Please design the vessel of a 5 L bench carboy for light-sensitive reagents; we need 20,000 a year. Datums are the bench and the neck's axis.

- **Cap:** 83B thread, 89 mm crest, 83 root, 12.7 pitch, its loaded flank starting 40.8 mm below the rim. The gasket seals on a 77 mm circle, 3.2 wide. The skirt reaches 61.3 mm below the rim, and the cap stands 6 mm above it.
- **Threaded outlet boss, HDPE:** axis 35 mm above the bench, foot 32 mm across and 85.5 mm ahead of the neck's axis, with a 23.75 mm pilot 2.5 long. It joins permanently, without glue.

Room is 145 mm wide, 245 deep and 460 high with the cap on. One hand carries it, and the handle must bear 175 N. It stands on a 10° slope. Half-litre marks are true to 5%, with the level visible. It meets ethanol and bleach, at 0 to 60 °C.

The boss is HDPE and must join without glue, so the body is HDPE too and the joint a weld. Amber colour shields the contents and still shows the level. Blow moulding makes the hollow shape in one shot, with a mean wall of 3.5 mm.

An oblong of 220 × 131 mm keeps 5 L at 212.5 mm height. Ticks 20.5 mm apart mark half litres: about 24,600 mm² inside gives 504 mL a step.

The neck is toward the front, so a 13 mm hollow loop fits behind it within the footprint. Neck, loop and port lie on the parting plane. A channel across the base is a second grip and draws with the mould.

Blown faces are too rough to seal. The rim is therefore faced and bored to a land from 74 to 80 mm, and a 24 mm port is drilled in a raised 32 mm seat. The loop's strength is to be tested.

The model, in CadQuery:

```python
"""Body."""

import cadquery as cq
from math import comb, cos, radians, sin, sqrt, tan

LENGTH, WIDTH, HEIGHT, FRONT = 220, 131, 414, -79
MIDDLE = FRONT + LENGTH / 2
WALL = 3.5  # mean wall; it blows thinner in the corners
BEVEL, END_R, SIDE_R, BASE_R = 28, 45, 20, 16
ARCH_H, ARCH_SPAN = 5, 140
GRIP_W, GRIP_H, GRIP_SLOPE, GRIP_R = 70, 9, 45, 5  # hand grip, a channel across the base that draws with the mould
WALL_TOP, NECK_FOOT, NECK_TOP, NECK_D = 228, 316, 345, 98
SHOULDER = {30: [(1, WALL_TOP), (1, 291), (0.95, 265), (0, 290), (0, NECK_FOOT)],
            90: [(1, WALL_TOP), (1, 271), (0.3, 275), (0, 265), (0, NECK_FOOT)]}
LOOP_D, LOOP_R, LOOP_X, LOOP_Z = 13, 66, 67, 260
LOOP_BLEND = 2
PANEL_W, PANEL_H, PANEL_Z, PANEL_R, PANEL_DEEP = 122, 143, 153, 8, 1.2
TICK_FIRST, TICK_STEP, TICK_LONG, TICK_SHORT, TICK_R = 28, 20.5, 16, 8, 0.8  # 0.5 L a step
LITRES, TICK_X, FILL_Z = 5, 6, 331.5
THREAD_D, UNDER_THREAD_D, THREAD_PITCH, THREAD_TURNS = 89, 83, 12.7, 1.75  # 83B buttress closure
THREAD_CREST, LOAD_FLANK, BACK_FLANK, THREAD_PLAY = 1.8, 10, 45, 0.5
THREAD_LOW, THREAD_HIGH = 20.5, 47.5  # above the cap's lower edge
MOUTH_D, MOUTH_BORE, MOUTH_DEEP = 80, 74, 13  # faced and bored after blowing
CAP_GAP = 1.8  # what the cap could still go down with its gasket squeezed
CAP_Z = NECK_TOP + CAP_GAP
CAP_WALL = 3
GASKET_T = 3.5
GASKET_SQUEEZE = 0.16
RIM_Z = HEIGHT - CAP_WALL - GASKET_T * (1 - GASKET_SQUEEZE)
VALVE_X = -144
INLET_Z = 35
SOCKET_END = 56.5
BOSS_ROOT_D = 32
BOSS_BLEND = 2.5
PORT_D = 24
WELD_T = 2
BOSS_STOP = VALVE_X + SOCKET_END
BOSS_FOOT = BOSS_STOP + WELD_T


def buttress(way):
    """The section of the neck's ridge (1) or the cap's (-1); their load flanks meet at height 0."""
    middle, depth = (THREAD_D + UNDER_THREAD_D) / 4, (THREAD_D - UNDER_THREAD_D) / 2
    crest = middle + way * depth / 2 + THREAD_PLAY * (way < 0)
    root = crest - way * (depth + 1)
    load, back = tan(radians(LOAD_FLANK)), tan(radians(BACK_FLANK))
    edge = (crest - middle) * load
    return [(root, (root - middle) * load), (crest, edge), (crest, edge + way * THREAD_CREST), (root, edge + way * THREAD_CREST + (crest - root) * back)]


def ridge(section, turns, steps=24):
    """A right-hand thread of that section from THREAD_LOW up; both ends run out into the wall."""
    count, sunk = round(turns * steps), section[0][0] - section[1][0]
    wires = []
    for k in range(count + 1):
        run_out = sunk * max(0, 1 - min(k, count - k) / 3) ** 2
        angle = radians(360 * k / steps)
        rise = CAP_Z + THREAD_LOW + THREAD_PITCH * k / steps
        wires.append(cq.Wire.makePolygon(
            [cq.Vector((r + run_out) * cos(angle), (r + run_out) * sin(angle), z + rise) for r, z in section], close=True))
    return cq.Solid.makeLoft(wires)


def plan(inset, height):
    """The body's outline from above: a rectangle with bevelled, rounded corners."""
    x, y, bevel = LENGTH / 2 - inset, WIDTH / 2 - inset, BEVEL - (2 - sqrt(2)) * inset
    end, side = (END_R - inset) * tan(radians(22.5)), (SIDE_R - inset) * tan(radians(22.5))
    corners = [(-x, bevel - y, end), (bevel - x, -y, side), (x - bevel, -y, side), (x, bevel - y, end),
               (x, y - bevel, end), (x - bevel, y, side), (bevel - x, y, side), (-x, y - bevel, end)]
    outline = cq.Workplane("XY", origin=(MIDDLE, 0, height)).moveTo(-x, y - bevel - end)
    for k, (px, py, reach) in enumerate(corners):
        before, after = radians(270 + 45 * k), radians(315 + 45 * k)
        outline = (
            outline.lineTo(px - reach * cos(before), py - reach * sin(before))
            .tangentArcPoint((px + reach * cos(after), py + reach * sin(after)), relative=False)
        )
    return outline.close()


def shoulder_point(foot, t):
    """The shoulder's skin, t of the way from a point of the plan to the neck."""
    width = foot.Length - NECK_D / 2
    (narrow, steep), (wide, shallow) = SHOULDER.items()
    k = (width - narrow) / (wide - narrow)
    spot = cq.Vector(0, 0, 0)
    for i, (a, b) in enumerate(zip(steep, shallow)):
        spot += (cq.Vector(*a) * (1 - k) + cq.Vector(*b) * k) * (comb(4, i) * t**i * (1 - t) ** (4 - i))
    return foot.normalized() * (NECK_D / 2 + width * spot.x) + cq.Vector(0, 0, spot.y)


def shoulder(inset, rings=24):
    """The loft from the plan to the round neck."""
    def spot(edge, u, t):
        # Even steps along the plan become even angles round the neck
        a, b = edge.positionAt(0), edge.positionAt(1)
        angle = a.getAngle(b)
        near, far = a.Length * sin(angle * u), b.Length * sin(angle * (1 - u))
        u += t * (near / (near + far) - u)
        foot = edge.positionAt(u)
        here = shoulder_point(foot, t)
        along = shoulder_point(foot + edge.tangentAt(u) * 1e-4, t) - here
        normal = along.normalized().cross((shoulder_point(foot, t + 1e-7) - here).normalized()).normalized()
        return here - normal * (inset * (1 if foot.cross(along).z > 0 else -1))

    edges = list(plan(0, 0).val())
    between = [
        cq.Wire.assembleEdges([
            cq.Edge.makeSpline([spot(e, i / 6, k / rings) for i in range(7)], parameters=list(range(7))) for e in edges
        ])
        for k in range(1, rings)
    ]
    rim = [[e.positionAt(u).normalized() * (NECK_D / 2 - inset) + cq.Vector(0, 0, NECK_FOOT) for u in (0, 0.5, 1)] for e in edges]
    top = cq.Wire.assembleEdges([cq.Edge.makeThreePointArc(*p) for p in rim])
    return cq.Solid.makeLoft([plan(inset, WALL_TOP).val(), *between, top])


def hull(inset=0, flash=0):
    """The body's outside, or with inset the room inside it; flash lengthens the neck."""
    arch = (
        cq.Workplane("XZ", origin=(MIDDLE, WIDTH, inset))
        .spline([(-ARCH_SPAN / 2, 0), (0, ARCH_H), (ARCH_SPAN / 2, 0)], tangents=[(1, 0), (1, 0)])
        .close()
        .extrude(2 * WIDTH)
    )
    part = plan(inset, inset).extrude(WALL_TOP - inset).cut(arch)
    part = (
        part.edges()
        .filter(lambda e: e.BoundingBox().zmax < inset + ARCH_H + 1 and e.BoundingBox().ylen < WIDTH / 2)
        .fillet(BASE_R - inset)
    )

    slope = radians(GRIP_SLOPE)
    grip_foot = GRIP_W / 2 + inset / sin(slope)
    grip_top = grip_foot - (GRIP_H + inset) / tan(slope)
    grip = (
        cq.Workplane("XZ", origin=(MIDDLE, WIDTH, 0))
        .polyline([(-grip_foot, 0), (grip_foot, 0), (grip_top, GRIP_H + inset), (-grip_top, GRIP_H + inset)])
        .close()
        .extrude(2 * WIDTH)
        .edges("|Y and >Z")
        .fillet(GRIP_R + inset)
    )
    # The rim of the channel, without the edges along its roof
    part = (
        part.cut(grip)
        .edges(cq.selectors.BoxSelector((MIDDLE - GRIP_W / 2, -WIDTH, 0), (MIDDLE + GRIP_W / 2, WIDTH, GRIP_H + inset + 1), boundingbox=True))
        .filter(lambda e: abs(e.Center().y) > 1 or e.Center().z < inset + ARCH_H)
        .fillet(GRIP_R - inset)
    )
    part = part.union(cq.Workplane(obj=shoulder(inset)))

    # Neck, mouth and buttress thread; inside, the wall dips into the ridge
    top, step, bore = RIM_Z + flash, CAP_Z + THREAD_HIGH + 0.5, UNDER_THREAD_D / 2 - inset
    neck_r, mouth_r = NECK_D / 2 - inset, MOUTH_D / 2 - inset
    neck = cq.Workplane("XZ").moveTo(0, NECK_FOOT).lineTo(neck_r, NECK_FOOT)
    if inset:
        # An even wall under the slant to the mouth, which goes 1.5 in and 2 up
        neck = (
            neck.lineTo(neck_r, NECK_TOP - inset)
            .lineTo(bore + inset, NECK_TOP - inset)
            .tangentArcPoint((-inset, inset))
            .lineTo(bore, step - inset / 3)
            .lineTo(mouth_r + 0.2 * inset, step + 2 - 0.6 * inset)
            .tangentArcPoint((mouth_r, step + 2), relative=False)
        )
    else:
        neck = (
            neck.lineTo(neck_r, NECK_TOP - 3.5)
            .tangentArcPoint((-3.5, 3.5))
            .lineTo(bore, NECK_TOP)
            .lineTo(bore, step)
            .lineTo(mouth_r, step + 2)
        )
    neck = (
        neck.lineTo(mouth_r, top)
        .lineTo(0, top)
        .close()
        .revolve(360, (0, 0, 0), (0, 1, 0))
        .rotate((0, 0, 0), (0, 0, 1), 90)
    )
    thread = ridge([(bore - 0.5, -0.5), (bore + 0.6, 2.5), (bore - 0.5, 5)] if inset else buttress(1), THREAD_TURNS)
    part = part.union(neck).union(cq.Workplane(obj=thread))

    # Hollow carrying loop
    bow = [(LOOP_X + LOOP_R * cos(radians(a)), LOOP_Z + LOOP_R * sin(radians(a))) for a in (-30, 30, 90)]
    path = cq.Workplane("XZ").moveTo(*bow[0]).threePointArc(bow[1], bow[2]).lineTo(NECK_D / 4, LOOP_Z + LOOP_R)
    loop_foot = cq.Plane((bow[0][0], 0, bow[0][1]), (cos(radians(30)), 0, -sin(radians(30))), (sin(radians(30)), 0, cos(radians(30))))
    loop = cq.Workplane(loop_foot).circle(LOOP_D / 2 - inset).sweep(path)
    at_neck = cq.selectors.BoxSelector((NECK_D / 4, -LOOP_D, NECK_FOOT + 1), (NECK_D / 2 + 1, LOOP_D, NECK_TOP - 1), boundingbox=True)
    at_shoulder = cq.selectors.BoxSelector((LOOP_X + LOOP_R / 2, -LOOP_D, WALL_TOP + 1), (FRONT + LENGTH, LOOP_D, LOOP_Z + 10), boundingbox=True)
    part = part.union(loop).edges(at_neck + at_shoulder).fillet(LOOP_BLEND + inset)

    # A low seat for the spigot's boss
    seat = (
        cq.Workplane(cq.Plane((FRONT + 12 - inset, 0, INLET_Z), (0, 1, 0), (-1, 0, 0)))
        .circle(BOSS_ROOT_D / 2 - inset)
        .extrude(FRONT - BOSS_FOOT + 12 - 2 * inset)
    )
    reach = BOSS_ROOT_D / 2 + 1
    part = (
        part.union(seat)
        .edges(cq.selectors.BoxSelector((FRONT + inset - 1, -reach, INLET_Z - reach), (FRONT + inset + 1, reach, INLET_Z + reach), boundingbox=True))
        .fillet(BOSS_BLEND + inset)
    )

    # Sunk label panels
    label = cq.Sketch().rect(PANEL_W + 1.1 * inset, PANEL_H + 1.1 * inset).vertices().fillet(PANEL_R + inset / 2)
    panel = (
        cq.Workplane("XZ", origin=(MIDDLE, -(WIDTH / 2 - inset - PANEL_DEEP), PANEL_Z))
        .placeSketch(label)
        .extrude(2 * PANEL_DEEP, taper=-30)
    )
    part = part.cut(panel).cut(panel.mirror("XZ"))

    # Half-litre ticks on the front bevel, and the fill line on the neck
    bevel = cq.Plane((FRONT + BEVEL / 2, (BEVEL - WIDTH) / 2, 0), (-1, -1, 0), (-1, 1, 0))
    for length, first in ((TICK_SHORT, TICK_FIRST), (TICK_LONG, TICK_FIRST + TICK_STEP)):
        ticks = (
            cq.Workplane(bevel)
            .workplane(offset=-TICK_X - (length + inset) / 2)
            .pushPoints([(0, first + 2 * k * TICK_STEP) for k in range(LITRES)])
            .circle(TICK_R + inset)
            .extrude(length + inset)
        )
        part = part.cut(ticks)
    fill_line = (
        cq.Workplane("XZ")
        .moveTo(NECK_D / 2, FILL_Z)
        .circle(TICK_R + inset)
        .revolve(90 + 1.2 * inset, (0, 0, 0), (0, 1, 0))
        .rotate((0, 0, 0), (0, 0, 1), -135 - 0.6 * inset)
    )
    return part.cut(fill_line)


mouth = cq.Workplane("XY", origin=(0, 0, RIM_Z - MOUTH_DEEP)).circle(MOUTH_BORE / 2).extrude(2 * MOUTH_DEEP)
port = cq.Workplane("YZ", origin=(BOSS_FOOT - 2 * WALL, 0, INLET_Z)).circle(PORT_D / 2).extrude(4 * WALL)
body = hull().cut(hull(WALL, 1)).cut(mouth).cut(port)

result = body
```
